I need the lower of the two flat plates that join a drone's four arms at its centre. Take the centre as datum, with the arms along x and y. The arms lie in clamps on top of the plate, 46, 69, 159 and 182 mm out, the outer two 10 mm wide; each has two M3 screws, 11.5 mm to either side of the arm's line. The second plate sits 28 mm above, on M3 spacers 86 mm out on the diagonals. Below, four M4 posts on a 72 × 172 mm rectangle, its long side along the +45° diagonal, carry 80 N in all. Leads pass through a grommet for a 35 mm hole in the centre; more leads and people's hands touch the edges. A hard landing puts 3 kN of pull or push into the plate along one arm. Every gram counts. Ten a year.

The load runs along the arms, so the plate is a four-pointed star with hollow sides. The points end 196 mm out, 14 mm past the last screws, and the waist is 104 mm out, 18 mm beyond the spacer holes.

The narrowest section is at the outer screws: 43 mm less two 3.2 mm holes, times 1.5 mm, is 55 mm². There 3 kN gives 55 MPa. That is low for 7075. Under push the limit is buckling between the clamps at 69 and 159 mm, at about 4 kN with both ends held.

Four 40 mm windows on the diagonals and four 56 × 26 mm slots under the arms take out about 43 g. Beside a slot the plate still has some 43 mm of width, more than at the outer screws.

Ten a year suits laser cutting. The outline and the large openings get a 0.3 mm chamfer on both faces, for the leads and hands. Black anodising follows.

The model, in build123d:

```python
"""Bottom plate."""

from math import cos, radians, sin
from build123d import *

ARM_ANGLES = (45, 135, 225, 315)
PLATE_T = 1.5  # both centre plates
M3_HOLE, M4_HOLE = 3.2, 4.3
EDGE = 0.3  # lead-in chamfers and broken edges
CLAMP_PITCH = 23
ROOT_CLAMPS = (46, 69, 159, 182)
STAR_TIP, STAR_TIP_W, STAR_WAIST, STAR_CORNER = 196, 41, 104, 3
SPACER_R = 86
STAR_WINDOW_R, STAR_WINDOW_D, STAR_SLOT_R, STAR_SLOT = 55, 40, 114, (56, 26)  # in the bottom plate
GROMMET_HOLE = 35
HANGER_PITCH = (72, 172)


def circle_of(diameter, start=45):
    return [(diameter / 2 * cos(radians(a)), diameter / 2 * sin(radians(a))) for a in range(start, start + 360, 90)]


def clamp_holes(places, origin=0):
    return [(x - origin, side * CLAMP_PITCH / 2) for x in places for side in (-1, 1)]


def star_plate(more_holes=()):
    """Four points along x and y, with hollow sides between them."""
    waist = circle_of(2 * STAR_WAIST)[0]
    with BuildPart() as plate:
        with BuildSketch() as outline:
            with BuildLine():
                with BuildLine(mode=Mode.PRIVATE) as quarter:
                    Line((STAR_TIP, -STAR_TIP_W / 2), (STAR_TIP, STAR_TIP_W / 2))
                    ThreePointArc((STAR_TIP, STAR_TIP_W / 2), waist, (STAR_TIP_W / 2, STAR_TIP))
                for turn in range(0, 360, 90):
                    add([edge.rotate(Axis.Z, turn) for edge in quarter.edges()])
            make_face()
            fillet(outline.vertices(), STAR_CORNER)
            Circle(GROMMET_HOLE / 2, mode=Mode.SUBTRACT)
        extrude(amount=PLATE_T)
        chamfer(plate.edges().filter_by(Plane.XY), EDGE)  # hands and leads meet these edges
        with PolarLocations(0, 4), Locations(*clamp_holes(ROOT_CLAMPS), circle_of(2 * SPACER_R)[0], *more_holes):
            Hole(M3_HOLE / 2)
    return plate.part


with BuildPart() as plate:
    add(star_plate())
    with BuildSketch():
        with Locations(*circle_of(2 * STAR_WINDOW_R)):
            Circle(STAR_WINDOW_D / 2)
        with PolarLocations(STAR_SLOT_R, 4):
            SlotOverall(*STAR_SLOT)
    extrude(amount=PLATE_T, mode=Mode.SUBTRACT)
    chamfer(plate.edges(Select.LAST).filter_by(Plane.XY), EDGE)
    with Locations(Rot(0, 0, -ARM_ANGLES[0])), GridLocations(*HANGER_PITCH, 2, 2):  # the posts' long side lies along the +45° diagonal
        Hole(M4_HOLE / 2)

result = plate.part
```
